A towed, flooding survey body needs the upper half of its main hull skin, two a year, for seawater to 3,000 m at 2 °C and for sun on deck. Stations run forward from the joint with the tail cone. The outside radius is 385 mm, to match cone and lower half, and ends in a half-round nose centred at 2,506 mm; the lower half meets it on the horizontal plane through the axis. A rigid metal hoop at station 0 and the other frames have a radius of 373 mm. Two 50 mm square lifting posts pass through the top at 596 and 1,721 mm. A curved hatch, 686 mm long over 119°, is centred at 1,131 mm. Covers at 301 and 2,151 mm each take four M6 screws, 100 mm fore and aft and 14° to each side, over hand access. On the crane, the lower half hangs from this one with 9 kN of water, which must drain.

The skin carries no pressure, so I form it from 15 mm ASA sheet, which is nearly neutral in water, and rout the openings. Over the half-round body the sheet stretches π/2 = 1.57 times, so 15 mm leaves the 9.5 mm drawn, on average, where 9.5 mm sheet would leave 6 mm. The nose stretches twofold, to about 7.5 mm. The sheet is blown into a bubble first, to even the wall, then drawn onto a male mould, which keeps the inside true to the frames. The flange stays thicker, and is milled down to 9.5 mm. ASA shrinks about 0.48 % at depth against the metal. It is therefore fixed only at the hoop, by ten flush M6 screws, and slides elsewhere. At the far post it moves 1,721 × 0.0048 = 8.3 mm, so the post holes are 74 x 60 mm, with 12 mm at each end. In radius it loses 1.8 mm of the 2.5 mm gap over the frames.

A 28 mm flange with a 9 mm root radius runs along the seam. Its 45 screws share the 9 kN at 200 N each, before prying. Six 80 mm and two 86 mm holes let water and air through. The hatch opening leaves 2 mm all round. Under each cover is a 90 mm hand hole, with four 7 mm holes for threaded inserts.

The model, in build123d:

```python
"""Upper fairing.

x, and every station below, runs forward from the tail's tip: the joint, station 0 in the brief, is at x = 1279.
z is up from the hull's axis.
"""

import functools
import math
from build123d import *

HULL_R, SKIN = 385, 9.5  # the wall as formed, from 15 mm sheet
SKIN_PLAY = 5
SKIN_SLIDE = 12
NOSE_X = 3785  # centre of the half-round nose
CREASE_X = 1245
CONE_ANGLE = 16.5
FLANGE, FLANGE_ROOT_R = 28, 9  # the seam
JOINT_X, JOINT_GAP = 1279, 1  # the cone is parted from the body, which then fits the router
FLOOD_UPPER = [(1347, 34, 80), (1692, 52, 80), (3046, 52, 80), (3860, 23, 86)]  # station, angle from the seam, diameter
SEAM_SCREW_OUT = 18  # from the skin; a full hull pulls 1 kN a screw with prying, 9 MPa under its flange
SEAM_BODY_X = [1320 + 140 * k for k in range(17)]
SKIN_SCREW_ANGLES = range(9, 90, 18)  # flush, painted screws into the hoop
RUB_SCREW_X, RUB_SCREW_ANGLES = 3685, range(-80, 81, 20)
HATCH_X = 2410
HATCH_L = 690
HATCH_ANGLE = 60
HATCH_CORNER = 6
MAST_X, COVER_X = 1580, 3430
COVER_SCREW_X, COVER_SCREW_ANGLE, HAND_HOLE_D = 100, 14, 90
POST_X = (1875, 3000)
POST = 50
POST_HOLE, POST_HOLE_CORNER = (POST + 2 * SKIN_SLIDE, POST + 2 * SKIN_PLAY), 6
HOOP_SCREW_X = 13
CLEAR = {2.5: 2.7, 3: 3.4, 4: 4.5, 5: 5.5, 6: 6.6, 8: 9, 10: 11, 20: 21}
COUNTERSINK = {6: 13.44}
INSERT_D = 7


def sin(degrees):
    return math.sin(math.radians(degrees))


def cos(degrees):
    return math.cos(math.radians(degrees))


def tan(degrees):
    return math.tan(math.radians(degrees))


def skin_at(x):
    """The hull's radius at a station, and the skin's slope there."""
    if x < CREASE_X:
        return HULL_R - (CREASE_X - x) * tan(CONE_ANGLE), CONE_ANGLE
    slope = -math.degrees(math.asin(max(x - NOSE_X, 0) / HULL_R))
    return HULL_R * cos(slope), slope


def around(angle, radius, x=0):
    """A place on a circle round the hull's axis, its z pointing outward."""
    return Rot(90 - angle, 0, 0) * Pos(x, 0, radius)


def on_skin(x, angle):
    radius, slope = skin_at(x)
    return around(angle, radius, x) * Rot(0, -slope, 0)


def both(*angles):
    """These angles on the starboard and on the port side."""
    return [side for angle in angles for side in (angle, 180 - angle)]


def corners(x, y):
    return [(sx * x, sy * y) for sx in (-1, 1) for sy in (-1, 1)]


def seam_screw(x, side):
    radius, slope = skin_at(x)
    return Pos(x, side * (radius + SEAM_SCREW_OUT / cos(slope)), SKIN)


SEAM_BODY = [seam_screw(x, side) for x in SEAM_BODY_X for side in (-1, 1)]
SEAM_NOSE = [seam_screw(RUB_SCREW_X, side) for side in (-1, 1)] + [Pos(NOSE_X, 0, SKIN) * Rot(0, 0, a) * Pos(HULL_R + SEAM_SCREW_OUT, 0) for a in RUB_SCREW_ANGLES]
BODY_SCREWS = [on_skin(JOINT_X + HOOP_SCREW_X, a) for a in both(*SKIN_SCREW_ANGLES)]
COVER_SCREWS = [around(90 + a, HULL_R, x) for x, a in corners(COVER_SCREW_X, COVER_SCREW_ANGLE)]
COVER_INSERTS = [Pos(x, 0, 0) * place for x in (MAST_X, COVER_X) for place in COVER_SCREWS]


def curved_plate(inner_r, thickness, length, angle, corner):
    """A plate rolled about X, reaching angle to each side of the top."""
    with BuildPart() as plate:
        with BuildSketch(Plane(Plane.XZ.origin, x_dir=(1, 0, 0), z_dir=(0, -cos(angle), sin(angle)))):
            with Locations((0, inner_r + thickness / 2)):
                Rectangle(length, thickness)
        revolve(axis=Axis.X, revolution_arc=2 * angle)
        if corner:
            fillet([e for e in plate.edges().filter_by(GeomType.LINE) if abs(e.length - thickness) < 1e-3], corner)
    return plate.part


def seam_section(inset, floor, reach):
    """A quarter of the hull's section, inset from the skin, running out into a flange whose top is at floor."""
    radius = HULL_R - inset
    with BuildSketch() as section:
        Circle(radius)
        Rectangle(reach, radius, align=Align.MIN, mode=Mode.INTERSECT)
        with Locations((0, -SKIN)):
            Rectangle(reach, floor + SKIN, align=Align.MIN)
        root = min(section.vertices(), key=lambda v: math.hypot(v.X - radius, v.Y - floor))
        fillet(root, FLANGE_ROOT_R + inset)
    return section.sketch


@functools.cache
def body_form(inset, floor, reach, start):
    """The parallel body and the nose, from station start, on their flange."""
    section = seam_section(inset, floor, reach)
    with BuildPart() as form:
        with BuildSketch(Plane.YZ.offset(start)):
            add(section)
            mirror(about=Plane.YZ)
        extrude(amount=NOSE_X - start)
        with BuildSketch(Plane.YZ.offset(NOSE_X)):
            add(section)
        revolve(axis=Axis((NOSE_X, 0, 0), (0, 0, -1)), revolution_arc=180)
    return form.part


@functools.cache
def body_half():
    with BuildPart() as half:
        add(body_form(0, SKIN, HULL_R + FLANGE, JOINT_X + JOINT_GAP / 2))
        add(body_form(SKIN, 0, HULL_R + 2 * FLANGE, CREASE_X), mode=Mode.SUBTRACT)
        with Locations(*BODY_SCREWS):
            CounterSinkHole(CLEAR[6] / 2, COUNTERSINK[6] / 2, 2 * SKIN, 90)
        with Locations(*SEAM_BODY, *SEAM_NOSE):
            Hole(CLEAR[6] / 2, 2 * SKIN)
    return half.part


def flood_holes(rows):
    return [(on_skin(x, a), d) for x, angle, d in rows for a in both(angle)]


with BuildPart() as fairing:
    add(body_half())
    for place, d in flood_holes(FLOOD_UPPER) + [(on_skin(x, 90), HAND_HOLE_D) for x in (MAST_X, COVER_X)]:
        with Locations(place):
            Hole(d / 2, 2 * SKIN)
    with Locations((HATCH_X, 0, 0)):
        add(curved_plate(HULL_R - 2 * SKIN, 3 * SKIN, HATCH_L, HATCH_ANGLE, HATCH_CORNER), mode=Mode.SUBTRACT)
    with BuildSketch(Plane.XY.offset(HULL_R)):
        with Locations(*[(x, 0) for x in POST_X]):
            RectangleRounded(*POST_HOLE, POST_HOLE_CORNER)
    extrude(amount=-2 * SKIN, mode=Mode.SUBTRACT)
    with Locations(*COVER_INSERTS):
        Hole(INSERT_D / 2, 2 * SKIN)

result = fairing.part
```
